Design the upper half of a folding quadcopter's frame, which closes the pod bearings and carries the electronics. From the craft's centre and the ground, it meets the lower half at 16 mm height along the arms and 12.2 mm round the body; on each diagonal it covers 3.5 mm trunnions 53.8 mm out and 16 mm up, and beside them sprung leaves, 47 to 50.3 mm out and 5.6 to 6.6 mm off the arm's middle, that rise to 19.3 mm and bend 0.4 mm outward. Screws of 1.4 mm come from below, 46.8 mm out and 9.45 mm to each side, and at 72.6 mm on the middle. The flight board's underside lies at 19.2 mm on two screws 14.6 mm from the centre, the cover's rim, 45.9 mm across its flats, at 15.8 mm, and the cell's top at 13.8 mm under a 1.5 mm pad; folded propeller tips reach 38.7 mm out at the waists, and leads must rise there to the board. Four more 1.4 mm screws pass up through it into the cover, 11 mm each way along the front right arm's line and 19.3 mm to each side of it. The cell, 36 × 25 mm, lies along that line, with its 7 × 2.8 mm socket beside it on two 1.6 mm leads. At the front waist the camera's case, 8.6 mm wide, reaches from 36.6 mm out to the waist's face and rises to 17.05 mm; on both sides of every waist, lamps shine out through the joint. Yearly need: 100,000.

One ABS moulding does the work of a lid for the rails and a chassis for the boards. Its deck is 1 mm thick, with its top at 15.8 mm where the cover lands and its underside at 14.8 mm. That leaves 1 mm over the cell, so the 1.5 mm pad is squeezed by a third.

Two posts with 1.1 mm pilots take the flight board's screws, and four thinner ones support it. A low rim on the deck locates the cover from outside. Ribs under the deck keep the cell from sliding sideways and toward one end.

At each waist a window of 8.4 × 7.6 mm lets the leads up, and a pocket 39.4 mm from the centre takes the propeller tips behind a wall about 1 mm thick.

A notch at the left window is meant to grip the socket's two leads, but as drawn it doesn't: the window cuts away all but 0.1 mm of the notch's outer side, so a pull on the socket reaches the leads' solder on the board. The notch must run 2 mm further into the deck, where it has both sides, and be 2.8 mm wide instead of 3.2 mm, which squeezes each lead by 0.2 mm: `CELL_NOTCH = (-17, -9, 12.8, 15.6)`.

The bearing seats are half-round notches in the joint face, so they need no slides. Beside each one a slot leaves the sprung leaf 0.8 mm to bend outward. Screw pilots stand close to the hinge, where the pod tries to part the halves.

The part in FreeCAD (millimetres):

```python
"""Upper frame, from the craft's centre at ground level: x along the front right arm, z up.

On an arm, r runs outward and t across; at a waist, v runs outward and u across.
"""

import math
import FreeCAD as App
import Part
from FreeCAD import Vector

WALL, RIB = 0.9, 1.2
DRAFT = 1.5  # textured outer faces
RIB_DRAFT = 0.6
ROOT_ROUND = 0.3  # inside corners
ARM_ANGLE = 45
SEAM = 16  # between the halves, along the rails; the pod hinges lie in it
BODY_SEAM = 12.2  # round the body the seam steps down to here
RAIL = [
    ((31.8, 25.6), (19.0, 17.5), 22.6, 0.4, 23.1, 0.6, 22.0, 11.5, 1.5, 9.8),
    ((31.8, 22.4), (20.0, 15.6), 23.1, 0.3, 23.5, 0.6, 22.0, 10.2, 0.8, 9.8),
    ((31.8, 20.4), (22.5, 14.4), 22.6, 0.3, 23.5, 2.3, 22.0, 10.6, 0.9, 9.8),
    ((37.9, 14.1), (36.0, 10.0), 20.8, 2.1, 23.2, 2.0, 19.8, 12.1, 1.6, 10.5),
    ((45.5, 11.8), (44.5, 7.2), 20.2, 1.7, 21.8, 1.2, 18.5, 12.0, 1.1, 10.9),
    ((48.5, 10.9), (47.3, 5.5), 19.8, 1.6, 21.2, 0.9, 19.3, 12.0, 1.0, 11.0),
    ((56.0, 8.65), (55.4, 5.5), 19.1, 1.0, 19.9, 0.3, 19.4, 12.0, 0.8, 11.2),
    ((62.5, 6.7), (62.0, 4.8), 18.2, 0.5, 18.8, 0.3, 18.4, 12.0, 0.6, 11.4),
    ((68.5, 4.9), (68.0, 3.2), 17.5, 0.4, 17.9, 0.2, 17.6, 12.0, 0.5, 11.6),
    ((75.1, 1.3), (70.4, 1.2), 16.9, 0.3, 17.3, 0.2, 17.1, 12.6, 0.4, 12.3),
]
HOLLOW_ROWS, CHANNEL_END = 7, 55.3  # the rails are wire channels as far as the hinge
RAIL_ROOF, RAIL_WALL = 1.05, 1.0
WAIST_V = sum(RAIL[0][0]) / math.sqrt(2)
BELLY = 6.8
BODY = [(BELLY, 23.2, 27.9), (7.4, 23.8, 28.5), (9.4, 23.85, 28.55), (9.7, 24.15, 28.85), (SEAM, 24.3, 29.0)]
DECK_TOP = 15.8
DECK_T = 1.0
DECK_UNDER = DECK_TOP - DECK_T
BODY_ROOM = [(BELLY + WALL, 22.9, 27.6), (BODY_SEAM, 23.0, 28.0), (DECK_UNDER, 22.95, 27.95)]
POCKET = [(DECK_TOP, 29.2, 38.3), (17, 30.35, 39.35), (25, 30.45, 39.45)]  # takes the tips of the folded blades
POCKET_BACK = [(SEAM, 31.35, 42), (25, 31.5, 42)]
DECK_EDGE = (30.5, 39.3)
LEDGE_TOP, LEDGE_OUT, LEDGE_IN = 16.4, (24.25, 29.5), (23.1, 28.35)  # the rim on the deck that locates the cover
REVEAL_DEEP, REVEAL_HIGH, REVEAL_LONG = 0.35, 0.7, 26
LIGHT_SLOTS = [(10.7, 12.5, 5.6), (14.0, 15.8, 5.1), (17.2, 18.7, 4.3), (20.1, 21.6, 3.6)]  # u from, u to, height
WIRE_WINDOW = (4.2, 19, 26.6)  # half width, v from, v to
DECK_VENT = (17.6, 21.4, -7, 7)  # r from, r to, t from, t to
RAIL_PIN, PIN_D = (58.2, 6.6), 1.2  # (r, t)
PIN_LONG = 1.4
HUMP_AT, HUMP_D, HUMP_LONG = (52.6, 7.0, 19.8), 2.4, 2.4  # on each rail, over the hinge
TIP_SCREW = 3.5
SHORT_SCREW = 4
RAIL_SCREW = 7
PILOT_D, CLEAR_D, WELL_D, BOSS_D = 1.1, 1.6, 2.9, 3.2
PILOT_SPARE = 0.5
ARM_SCREW, ARM_SCREW_Z, ARM_BOSS_D = (46.8, 9.45), 12.2, 2.7  # in both rails, beside the hinge; the leads pass inside its boss
TIP_SCREW_R, TIP_SCREW_Z, TIP_BOSS_D = 72.6, 12.7, 2.5
BODY_SCREW = (11, 19.3)
HINGE_R = 53.8
TRUNNION_D = 3.5
TRUNNION_PLAY = 0.1
TRUNNION_END = 6.9  # the one on +t is hollow
COLLAR_D, COLLAR_END = 5, 5.4
DETENT_LIFT = 0.4
LOBE_T = 5.25
BUMP_TIP_T = LOBE_T - DETENT_LIFT
LEAF_R = (47.0, 50.3)
LEAF_T = (5.6, 6.6)
LEAF_Z = (11.9, 19.3)
LENS_Z = 13.6
BEZEL_HALF, BEZEL_PLAY = 4.3, 0.15
CASE_HALF, CASE_BACK = 3.45, -4.0  # behind the waist's wall the case ends level with the deck, under the folded blades
CELL, CELL_AT, CELL_RIB_Z = (36, 25, 7), (0.7, -1), 9.5  # a 702534 pouch and 2 mm of protection board
CELL_PLAY = 0.5
CELL_SOCKET = (7, 2.8, 5.2)
CELL_SOCKET_AT = (5.5, 14.75)
SOCKET_PLAY = 0.15  # the socket lies between two ribs, and comes out on its leads to be unplugged
CELL_NOTCH = (-17, -11, 12.6, 15.8)  # in the deck, for the socket's leads; the left window cuts off its outer side, so it doesn't grip them yet
BOARD_T = 0.8
BOARD_Z = 19.2
BOARD_POSTS, BOARD_RESTS = [(14.6, 0), (-14.6, 0)], [(-12, 11), (12, -11), (-6.8, 6.8), (6.8, -6.8)]  # along and across the front right arm

UP = Vector(0, 0, 1)


def spun(point, angle):
    """A point in plan, turned about the centre."""
    return App.Rotation(UP, angle).multVec(Vector(*point))


def turned(shapes, angles):
    """Copies of the shapes at each angle about the centre."""
    return [shape.rotated(Vector(), UP, angle) for angle in angles for shape in shapes]


ARMS = [90 * k for k in range(4)]  # in the frame's own axes
WAISTS = [90 * k - ARM_ANGLE for k in range(4)]  # the first is the front
BODY_SCREWS = [(i * BODY_SCREW[0], j * BODY_SCREW[1]) for i in (1, -1) for j in (1, -1)]
BOTH = (1, -1)
BOARD_TOP = BOARD_Z + BOARD_T


def faceted(sections, ring=False):
    """A solid with flat facets through sections that have the same number of corners."""
    facets = [] if ring else [sections[0][::-1], sections[-1]]
    for one, two in zip(sections, sections[1:] + sections[:1] * ring):
        for a, b, c, d in zip(one, one[1:] + one[:1], two[1:] + two[:1], two):
            if abs((b - a).cross(c - a).normalize().dot(d - a)) < 1e-8:
                facets.append([a, b, c, d])
            else:
                facets += [[a, b, c], [a, c, d]] if (c - a).Length < (d - b).Length else [[a, b, d], [b, c, d]]
    return Part.Solid(Part.Shell([Part.Face(Part.makePolygon(f + f[:1])) for f in facets]))


def cut_square(z, x, y, cut):
    """The corners of a rectangle, x and y from its middle, with its corners cut."""
    plan = [(x, cut - y), (x, y - cut), (x - cut, y), (cut - x, y), (-x, y - cut), (-x, cut - y), (cut - x, -y), (x - cut, -y)]
    return [Vector(px, py, z) for px, py in plan]


def tier(z, flat, corner):
    return cut_square(z, flat, flat, 2 * flat - corner * math.sqrt(2))


def tiers(rows):
    return faceted([tier(*row) for row in rows])


def lean_in(height, angle=RIB_DRAFT):
    return abs(height) * math.tan(math.radians(angle))


def rib(x0, x1, y0, y1, root, tip, angle=RIB_DRAFT):
    """A drafted block that stands or hangs from z = root."""
    ends = [(root, 0), (tip, lean_in(tip - root, angle))]
    return faceted([[Vector(x0 + d, y0 + d, z), Vector(x1 - d, y0 + d, z), Vector(x1 - d, y1 - d, z), Vector(x0 + d, y1 - d, z)] for z, d in ends])


def boss(diameter, root, tip):
    """A drafted round post of that diameter at its tip."""
    return Part.makeCone(diameter / 2 + lean_in(tip - root), diameter / 2, abs(tip - root), Vector(0, 0, root), Vector(0, 0, tip - root))


def post(diameter, root, tip):
    """A standing boss that is blended into the wall on which it stands."""
    foot = diameter / 2 + lean_in(tip - root)
    corners = [Vector(foot + ROOT_ROUND, 0, root), Vector(0, 0, root), Vector(0, 0, tip), Vector(diameter / 2, 0, tip), Vector(foot, 0, root + ROOT_ROUND)]
    sag = ROOT_ROUND * (1 - math.sqrt(0.5))
    blend = Part.Arc(corners[-1], Vector(foot + sag, 0, root + sag), corners[0]).toShape()
    profile = Part.Wire(Part.makePolygon(corners).Edges + [blend])
    return Part.Face(profile).revolve(Vector(), UP, 360)


def pilot(mouth, floor):
    """The cored hole for a thread-forming screw, with its lead-in."""
    at, way = Vector(0, 0, mouth), Vector(0, 0, floor - mouth)
    hole = Part.makeCone(PILOT_D / 2, PILOT_D / 2 - lean_in(floor - mouth), abs(floor - mouth), at, way)
    return hole.fuse(Part.makeCone(PILOT_D / 2 + 0.2, PILOT_D / 2 - 0.1, 0.35, at, way))


def both_rails(shape):
    """A feature on an arm's +t side, and its mirror image on the other."""
    return [shape, shape.mirror(Vector(), Vector(0, 1, 0))]


def star(octant):
    """One rail's edge, mirrored and repeated round the four arms."""
    arm = [(r, -t) for r, t in octant] + octant[::-1]
    return [spun(p, angle) for angle in ARMS for p in arm]


def inset(line, i, depth, z):
    """Corner i of a closed line whose sides have moved in by depth."""
    a, b = (line[i] - line[i - 1]).normalize(), (line[(i + 1) % len(line)] - line[i]).normalize()
    p = line[i] + UP.cross(a + b) * (depth / (1 + a.dot(b)))
    return Vector(p.x, p.y, z)


def rail_sections():
    """The sections of all eight rails, outside and inside."""
    outer, inner = star([row[0] for row in RAIL]), star([row[1] for row in RAIL])
    skins, rooms = [], []
    for i, (_, _, crease, ridge_out, top, ridge_in, inner_crease, low, keel, under) in enumerate((RAIL + RAIL[::-1]) * 4):
        def outside(z, wall=0.0):
            return inset(outer, i, wall + lean_in(z - SEAM, DRAFT), z)

        def inside(z, wall=0.0):
            return inset(inner, i, -wall - lean_in(z - SEAM, DRAFT), z)

        ridge = [inset(outer, i, ridge_out, top), inset(inner, i, -ridge_in, top)]
        gable = (ridge[0] + ridge[1]) * 0.5 - Vector(0, 0, RAIL_ROOF)
        skins.append([inset(outer, i, keel, under), outside(low), outside(SEAM), outside(crease), *ridge, inside(inner_crease), inside(SEAM), inside(under)])
        floor = under + WALL
        rooms.append([outside(floor, RAIL_WALL + ROOT_ROUND), outside(floor + ROOT_ROUND, RAIL_WALL), outside(SEAM, RAIL_WALL), outside(crease - 0.7, RAIL_WALL), gable,
                      inside(inner_crease - 0.9, WALL), inside(SEAM, WALL), inside(floor + ROOT_ROUND, WALL), inside(floor, WALL + ROOT_ROUND)])
    return skins, rooms


def frame_skin():
    """The outside of both frame halves as one solid."""
    skin = faceted(rail_sections()[0], ring=True).fuse(tiers(BODY)).cut(tiers(POCKET))
    r, t, z = HUMP_AT
    humps = [Part.makeCylinder(HUMP_D / 2, HUMP_LONG, Vector(r, side * t - HUMP_LONG / 2, z), Vector(0, 1, 0)) for side in BOTH]
    return skin.fuse(turned(humps, ARMS))


def cut_at(a, b, axis):
    """Where the line through a and b reaches the end of the wire channel."""
    return a + (b - a) * ((CHANNEL_END - a[axis]) / (b[axis] - a[axis]))


def arm_boss():
    """The column round a rail's screw, tied to the outer wall, on the cap of its head's well."""
    r, t = ARM_SCREW
    at = Vector(r, t, 0)
    column = [boss(ARM_BOSS_D, root, SEAM).translated(at) for root in (BELLY + 3, RAIL[4][4] + 1)]
    tie = [rib(r - ARM_BOSS_D / 2 + 0.2, r + ARM_BOSS_D / 2 - 0.2, t, t + 3, root, SEAM) for root in (BELLY + 3, RAIL[4][4] + 1)]
    return boss(WELL_D + 1.3, BELLY + 3, ARM_SCREW_Z + WALL).translated(at).fuse(column + tie)


def frame_room():
    """The wire channels in the rails and the room in the body."""
    waist = 2 * len(RAIL)
    sections = rail_sections()[1][waist - HOLLOW_ROWS:waist + HOLLOW_ROWS]
    first, last = ([cut_at(a, b, axis) for a, b in zip(*pair)] for pair, axis in ((sections[:2], 0), (sections[-2:], 1)))
    channel = faceted([first, *sections[1:-1], last])
    room = tiers(BODY_ROOM).fuse(turned([channel], ARMS))
    room = room.cut(tiers(POCKET_BACK))
    room = room.cut(tiers([(DECK_UNDER, *DECK_EDGE), (SEAM, *DECK_EDGE)]))
    room = room.cut(turned(both_rails(arm_boss()), ARMS))
    pad = rib(LEAF_R[1], HINGE_R + TRUNNION_D, COLLAR_END, TRUNNION_END, BELLY, 25, 0)  # the bearing's pad
    return room.cut(turned(both_rails(pad), ARMS))


def above_seam():
    """All that belongs to the upper half."""
    return Part.makeBox(160, 160, 20, Vector(-80, -80, SEAM)).fuse(tiers([(BODY_SEAM, *DECK_EDGE), (SEAM, *DECK_EDGE)]))


def hinge_seats():
    """Both plain bearings of a pod, half in each frame half."""
    return [Part.makeCylinder((TRUNNION_D + TRUNNION_PLAY) / 2, TRUNNION_END + 0.2 - COLLAR_D, Vector(HINGE_R, way * COLLAR_D, SEAM), Vector(0, way, 0))
            for way in BOTH]


def light_face(u, depth):
    """The v at u that lies depth behind the outer face of the rail, at the light slots."""
    edge = [spun(row[0], ARM_ANGLE) for row in RAIL[2:5]]
    a, b = edge[:2] if u < edge[1].x else edge[1:]
    way = (b - a).normalize()
    return a.y + (u - a.x) * way.y / way.x - depth / way.x


def light_slots():
    """The eight slots of one waist."""
    slots = [rib(u0, u1, light_face(u0, WALL + 0.4), light_face(u1, -0.5), SEAM - high / 2, SEAM + high / 2, 0) for u0, u1, high in LIGHT_SLOTS]
    return slots + [slot.mirror(Vector(), Vector(1, 0, 0)) for slot in slots]


def bezel_notch():
    half = BEZEL_HALF + BEZEL_PLAY
    return rib(-half, half, WAIST_V + CASE_BACK - BEZEL_PLAY, WAIST_V + 2, BELLY + 2, LENS_Z + CASE_HALF + BEZEL_PLAY, 0)


def deck_openings():
    """The windows through which the leads rise to the boards, and the vents of the cell's bay."""
    half, v0, v1 = WIRE_WINDOW
    window = rib(-half, half, v0, v1, DECK_UNDER - 0.5, DECK_TOP + 0.5, 0)
    vent, notch = (rib(*plan, DECK_UNDER, DECK_TOP + 0.5, 0) for plan in (DECK_VENT, CELL_NOTCH))
    return turned([window], WAISTS) + turned([vent], ARMS) + [notch]


def post_pilots():
    return [pilot(BOARD_Z, BOARD_TOP - SHORT_SCREW - PILOT_SPARE).translated(Vector(*at)) for at in BOARD_POSTS]


upper = frame_skin().common(above_seam()).cut(frame_room())
upper = upper.fuse(tiers([(DECK_TOP, *LEDGE_OUT), (LEDGE_TOP, *LEDGE_OUT)]).cut(tiers([(DECK_TOP, *LEDGE_IN), (LEDGE_TOP, *LEDGE_IN)])))
posts = [post(BOSS_D, DECK_TOP, BOARD_Z).translated(Vector(*at)) for at in BOARD_POSTS]
posts += [post(1.6, DECK_TOP, BOARD_Z).translated(Vector(*at)) for at in BOARD_RESTS]
upper = upper.fuse(posts).cut(post_pilots())

# ribs under the deck: on both sides of the cell, at its end, and outside its socket
cell_end, cell_side = CELL_AT[0] + CELL[0] / 2 + CELL_PLAY, CELL_AT[1] - CELL[1] / 2 - CELL_PLAY
inner, outer = (CELL_SOCKET_AT[1] + side * (CELL_SOCKET[1] / 2 + SOCKET_PLAY) for side in (-1, 1))
ribs = [rib(-2, 12, inner - RIB, inner, DECK_UNDER, CELL_RIB_Z)]
ribs += [rib(a - 2, a + 2, cell_side - RIB, cell_side, DECK_UNDER, CELL_RIB_Z) for a in (-7, 7)]
ribs.append(rib(cell_end, cell_end + RIB, -12, -8, DECK_UNDER, CELL_RIB_Z))
ribs.append(rib(2, 8, outer, outer + RIB, DECK_UNDER, CELL_RIB_Z))
upper = upper.fuse(ribs)

upper = upper.cut(deck_openings())
upper = upper.cut([Part.makeCylinder(CLEAR_D / 2, DECK_T, Vector(x, y, DECK_UNDER)) for x, y in BODY_SCREWS])
upper = upper.cut(turned(light_slots(), WAISTS))
upper = upper.cut(turned([bezel_notch()], WAISTS[:1]))

upper = upper.cut(turned(hinge_seats(), ARMS))
leaf_room = rib(LEAF_R[0] - 0.3, LEAF_R[1] + 0.3, BUMP_TIP_T, LEAF_T[1] + 0.8, SEAM, LEAF_Z[1] + 0.25)
upper = upper.cut(turned(both_rails(leaf_room), ARMS))
reveal = rib(BODY[-1][1] - REVEAL_DEEP - 0.1, BODY[-1][1] + 1, -REVEAL_LONG / 2, REVEAL_LONG / 2, BODY_SEAM, BODY_SEAM + REVEAL_HIGH, 0)
upper = upper.cut(turned([reveal], ARMS))

arm_pilots = [pilot(SEAM, ARM_SCREW_Z + RAIL_SCREW + PILOT_SPARE).translated(Vector(ARM_SCREW[0], side * ARM_SCREW[1], 0)) for side in BOTH]
upper = upper.cut(turned(arm_pilots, ARMS))

tip_at = Vector(TIP_SCREW_R, 0, 0)
tip_boss = boss(TIP_BOSS_D, SEAM, TIP_SCREW_Z + WALL).translated(tip_at)
tip_pilot = pilot(TIP_SCREW_Z + WALL, TIP_SCREW_Z + TIP_SCREW + PILOT_SPARE).translated(tip_at)
upper = upper.fuse(turned([tip_boss], ARMS)).cut(turned([tip_pilot], ARMS))

pins = [Part.makeCone(PIN_D / 2, PIN_D / 2 - 0.05, PIN_LONG, Vector(RAIL_PIN[0], side * RAIL_PIN[1], SEAM), Vector(0, 0, -1)) for side in BOTH]
upper = upper.fuse(turned(pins, ARMS))

result = upper.removeSplitter()
Part.show(result)
```
